- Hollow shaft of a robot joint's motor: 2000 rpm, 4.3 N m all day, 6.8 N m at peak, 6 N m when the brake slips.
- Datum: front face of the front bearing, z = 0.
- Front bearing 35 x 47 x 7 at z = 0 to 7; rear bearing 25 x 37 x 7 at 50.6 to 57.6. Both inner rings are pressed on.
- Wave generator at z = 0: a 21 mm bore to centre it, and four M3 x 25 screws on a 28 circle, 7.6 long past its face. The tube's bearing, 15 x 21 x 4, fills the same bore from z = -5.5 to -1.5.
- Magnet ring, bonded: bore 62, z = 16.6 to 46.6.
- Brake stack from 57.6 to 64.1, its collar and washer kept from turning by their bores, 25.3 across with two flats 22.7 apart, then an M25 x 1 nut to 67.6. It is clamped with 1800 N.
- Encoder ring, bonded: bore 21, 1.5 deep, from 67.8.
- A tube, 15 across, runs through the middle and turns only with the joint's slow output.
- 80 a year.

Two bearings, a magnet ring and an encoder must run true to one axis, so all their seats are turned on one piece. 303 cuts cleanly and doesn't rust under the bearings.

The bore is 17, which leaves 1 mm round the tube. The journals are 35.01 and 25.01, for a light press. A 39 mm collar stops the front bearing, and a 66 mm flange locates the magnets, whose seat of 61.97 leaves room for adhesive. The seat is solid down to the bore: simple to turn, but heavy.

A 20.98 spigot centres the wave generator, and four blind M3 threads, 8.6 deep, take its screws.

Two flats, 22.5 apart, start 0.3 mm below the brake stack and run to the end. They key collar and washer, so the nut sees no torque. The 25 mm end carries the nut's thread. Under 1800 N the section at the thread's root, about 210 mm², sees 9 MPa. A 20.96 spigot takes the encoder ring.

The model, in build123d:

```python
"""Large rotor shaft. Here z = 0 is the mouth of the joint's housing; the brief's datum lies at z = 69.7, the same way up."""

import math
from dataclasses import dataclass
from build123d import *

BAND_T = 1.6
FIT = 0.02
BEARING_GRIP = 0.01
HUB_Z = 6.5
PILOT = 2
FRONT_BEARING, REAR_BEARING, TUBE_BEARING = (35, 47, 7), (25, 37, 7), (15, 21, 4)  # 6807, 6805, 6702
SHAFT_BORE = 17
COLLAR_D = 39
WAVE_PCD = 28
PLATE_T = 6
PLATE_LIP = 1
BEARING_SPRING = (31, 36.6, 1)
SHAFT_FLATS = 22.5
ENCODER_SPIGOT = (21, 1.5)
MOTOR_ENCODER_T = 2.5
ENCODER_T = 5
READER_H = 0.9
READER_GAP = 0.4
STANDOFF_L = 12
BOARD_T = 1.6


@dataclass(frozen=True)
class DriveStage:
    """A drive board, and the motor leads that go with it."""
    name: str
    amps: int  # all day
    radius: float
    flat: float
    plug_y: float
    plug_pitch: float
    lead_d: float
    lead_hole: float


MAIN = DriveStage("Main", amps=17, radius=48, flat=42, plug_y=-38.5, plug_pitch=10.5, lead_d=2.3, lead_hole=6.5)


@dataclass(frozen=True)
class JointSize:
    """One size of joint. z runs from the housing's mouth, where the output is, to the cap; the port looks along +x."""
    name: str
    radius: float
    neck: float  # mouth to the port's axis
    port: float  # axis to the port's face
    top: float
    wall: float
    blend: float
    rim: tuple  # height of the housing's slanted rim opposite the port and at the port
    trim: tuple  # the same for the mid cover
    crown: float  # radius of the cap's edge
    band: float  # width of the band over the port's screws
    port_r: float  # this and all below is inside
    port_screws: tuple  # thread, length, count
    port_pin: int  # diameter of the shear pins, one between every second pair of screws
    skirt_r: float
    seal_r: float
    pass_r: float
    ring: float  # height of the ring that the gear case is screwed to
    case_t: float
    case_screws: tuple  # thread, length, count, circle
    bearing: tuple  # outer diameter, inner ring's diameter, width, pilots' diameters for output flange and gear case
    output_screws: tuple
    gear: int  # size of the strain wave set
    spline: tuple  # outer diameter, width, pitch diameter, cup length, pilot diameter
    spline_screws: tuple
    spline_grip: float
    boss: tuple  # flexspline's boss: diameter, height, bore
    boss_screws: tuple
    wave_screw: int
    motor: tuple  # outer diameter, stack, end winding, air gap diameter, rotor bore, bare rim
    case_r: float
    floor: float
    grams: tuple  # strain wave set, output bearing, stator, rotor
    torque: tuple  # motor all day, joint rated, joint peak
    winding: tuple  # rpm, A all day, A at peak
    stage: DriveStage
    star_spring: str

    wide = property(lambda s: s.bearing[0] > s.case_screws[3])  # the case screws pass through the output bearing too
    inner_top = property(lambda s: HUB_Z + s.bearing[2])
    outer_top = property(lambda s: s.inner_top - 0.5)
    seat = property(lambda s: s.outer_top + s.case_t)
    spline_z = property(lambda s: s.inner_top + s.spline[3])
    motor_z = property(lambda s: s.spline_z + s.spline[1])
    front_z = property(lambda s: s.motor_z + PILOT + 1.4)
    front_top = property(lambda s: s.front_z + FRONT_BEARING[2])
    steady_z = property(lambda s: s.front_z - 1.5 - TUBE_BEARING[2])
    stack_z = property(lambda s: s.motor_z + s.floor + 1 + s.motor[2])
    plate_top = property(lambda s: s.stack_z + s.motor[1] + s.motor[2] + 1 + PLATE_T)
    rear_z = property(lambda s: s.plate_top - PLATE_LIP - BEARING_SPRING[2] - REAR_BEARING[2])
    board_z = property(lambda s: s.plate_top + STANDOFF_L)
    board_top = property(lambda s: s.board_z + BOARD_T)
    shaft_end = property(lambda s: s.board_z - READER_H - READER_GAP - MOTOR_ENCODER_T + ENCODER_SPIGOT[1])
    post_top = property(lambda s: s.board_top + STANDOFF_L)
    tube_top = property(lambda s: s.board_top + READER_H + READER_GAP + ENCODER_T)
    plate_r = property(lambda s: (s.motor[0] / 2 + s.case_r) / 2)
    lead_r = property(lambda s: (s.motor[0] - s.stage.lead_hole) / 2 - 1)
    band_r = property(lambda s: s.radius - BAND_T)


LARGE = JointSize("Large", radius=74, neck=93, port=102, top=190, wall=4.5, blend=14, rim=(110, 174), trim=(138, 180), crown=8, band=12,
                  port_r=66, port_screws=(4, 14, 12), port_pin=6, skirt_r=70, seal_r=65, pass_r=58.5, ring=19, case_t=7, case_screws=(5, 35, 12, 127),
                  bearing=(139, 106, 22, 48, 112), output_screws=(8, 20, 8, 84), gear=32, spline=(110, 14, 81.3, 23.8, 85), spline_screws=(5, 40, 12, 100), spline_grip=8,
                  boss=(52, 7, 26), boss_screws=(8, 16, 8, 40), wave_screw=25, motor=(100, 28, 6, 75, 62, 2.5), case_r=57, floor=15,
                  grams=(890, 2100, 720, 310), torque=(4.3, 281, 433), winding=(2000, 17, 27), stage=MAIN, star_spring="Main")
PITCH = {3: 0.5, 4: 0.7, 5: 0.8, 6: 1, 8: 1.25, 10: 1.5, 12: 1.75, 16: 2}
Z = Vector(0, 0, 1)


@dataclass(frozen=True)
class Bore:
    """A drilled hole. With a pitch it is tapped and d is the thread; a blind thread's drill goes on past it."""
    at: Vector
    along: Vector
    d: float
    depth: float
    pitch: float = 0
    blind: bool = False
    sink: float = 0
    ream: bool = False

    core = property(lambda b: round((b.d - b.pitch - 0.2 * b.ream) * 20) / 20)
    drilled = property(lambda b: b.depth + (2.5 * b.pitch + 0.5 * b.ream) * b.blind)
    point = property(lambda b: 0.3 * b.core * b.blind)


def tapped(at, along, m, depth, blind=False):
    return Bore(Vector(at), Vector(along), m, depth, PITCH[m], blind)


def drill(bores):
    """Cuts the holes from the part that is being built."""
    tools = []
    for b in bores:
        r, lead = b.d / 2, 1 if b.sink else 0.5
        mouth = [(b.sink / 2 + lead, -lead), (r, b.sink / 2 - r)] if b.sink else [(r, -lead)]
        end = [(b.core / 2, b.depth), (b.core / 2, b.drilled)] if b.blind else []
        outline = [(0, -lead), *mouth, (r, b.depth), *end, (0, b.drilled + b.point)]
        tools.append(Plane(b.at, z_dir=b.along) * Solid.revolve(Face(Wire.make_polygon([(x, 0, z) for x, z in outline])), 360, Axis.Z))
    add(tools, mode=Mode.SUBTRACT)


def polar(r, angle, z=0):
    return Vector(r * math.cos(math.radians(angle)), r * math.sin(math.radians(angle)), z)


def circle_of(pcd, count, z=0, start=0):
    return [polar(pcd / 2, start + 360 * k / count, z) for k in range(count)]


def half_section(*points):
    """Half the section of a round piece, from (radius, z) corners; a third number chamfers that corner."""
    with BuildSketch(Plane.XZ) as section:
        Polygon(*chamfered(points), align=None)
    return section.sketch


def chamfered(points):
    out = []
    for k, (r, z, *size) in enumerate(points):
        for a, b, *_ in (points[k - 1], points[(k + 1) % len(points)]) if size else ():
            f = size[0] / math.hypot(a - r, b - z)
            out.append((r + (a - r) * f, z + (b - z) * f))
        out += [] if size else [(r, z)]
    area = sum(a[0] * b[1] - a[1] * b[0] for a, b in zip(out, out[1:] + out[:1]))
    return out if area > 0 else out[::-1]


def rotor_shaft_bores(s):
    return [tapped(p, Z, 3, s.wave_screw - s.front_z + s.spline_z + 1, True) for p in circle_of(WAVE_PCD, 4, s.front_z)]


def shaft_flats(s):
    """Where the two flats start that key the brake's collar and washer; they run to the shaft's end."""
    return s.plate_top - STAR_COLLAR_T - 0.3


STAR_COLLAR_T = PLATE_LIP + BEARING_SPRING[2]
s = LARGE

front, rear, pilot, bore = FRONT_BEARING[0] / 2 + BEARING_GRIP / 2, REAR_BEARING[0] / 2 + BEARING_GRIP / 2, TUBE_BEARING[1] / 2 - FIT / 2, SHAFT_BORE / 2
magnets, seat, spigot, neck = s.stack_z - 2, s.motor[4] / 2 - 0.015, ENCODER_SPIGOT[0] / 2 - FIT, s.shaft_end - ENCODER_SPIGOT[1]
shoulder = [(COLLAR_D / 2, magnets - 2), (seat + 2, magnets - 2), (seat + 2, magnets)] if seat > COLLAR_D / 2 else [(COLLAR_D / 2, magnets)]
with BuildPart() as shaft:
    revolve(half_section((bore, s.front_z - 1.5, 1), (pilot, s.front_z - 1.5, 0.3), (pilot, s.front_z), (front, s.front_z, 0.4), (front, s.front_top), (COLLAR_D / 2, s.front_top), *shoulder,
                         (seat, magnets), (seat, s.stack_z + s.motor[1], 0.5), (rear + 1.8, s.stack_z + s.motor[1]), (rear + 1.8, s.rear_z), (rear, s.rear_z), (rear, neck, 0.5),
                         (spigot, neck), (spigot, s.shaft_end, 0.3), (bore, s.shaft_end, 0.3)), Axis.Z)
    with Locations((0, 0, shaft_flats(s))), PolarLocations(SHAFT_FLATS / 2, 2, 90):
        Box(rear, 2 * rear, STANDOFF_L, align=(Align.MIN, Align.CENTER, Align.MIN), mode=Mode.SUBTRACT)
    drill(rotor_shaft_bores(s))

result = shaft.part
```
